Each hydraulic wheel motor carries a plate for its type and serial number. 3,000 are needed a year.

- It sits on a flat pad of a painted iron casting. The flat part is 68 mm wide and 36 mm high.
- Four grooved drive rivets hold it. Their holes in the casting form a rectangle of 57 x 25 mm; the rivets have 2.5 mm shanks and 4.6 mm heads.
- The rivets are hammered in, so the plate must drop over all four holes without filing.
- There is no load beyond handling and washing down, but mud, water and oil reach it for the machine's whole life.
- No sharp corners, since hands pass it when hoses are fitted.

Nothing loads this plate, so weather and marking decide. Aluminium 5052-H32 stands up to water and mud without paint. Sheet of 0.5 mm lies flat under four rivets and is quickly cut by laser, which needs no tool for a run of this size.

The plate is 63 x 31 mm. That puts each hole centre 3 mm from the edges, so the 4.6 mm rivet heads lie wholly on the plate, and it stays inside the 68 x 36 mm flat.

The holes are 3.1 mm for 2.5 mm shanks. The 0.3 mm of play a side takes up small errors in the drilled casting, and the heads still cover the holes. About 1.4 mm of metal remains between hole and edge.

The corners have a 2 mm radius, and the cut edges are tumbled smooth for the hands that pass it.

The model, in build123d:

```python
"""Nameplate."""

from build123d import *

PLATE_W = 63
PLATE_H = 31
PLATE_T = 0.5
PLATE_CORNER = 2
RIVET_PITCH = (57, 25)
RIVET_HOLE = 3.1
RIVET_XY = [(x * RIVET_PITCH[0] / 2, y * RIVET_PITCH[1] / 2) for x, y in ((-1, -1), (1, -1), (1, 1), (-1, 1))]

with BuildPart() as plate:
    with BuildSketch():
        RectangleRounded(PLATE_W, PLATE_H, PLATE_CORNER)
        with Locations(*RIVET_XY):
            Circle(RIVET_HOLE / 2, mode=Mode.SUBTRACT)
    extrude(amount=PLATE_T)

result = plate.part
```
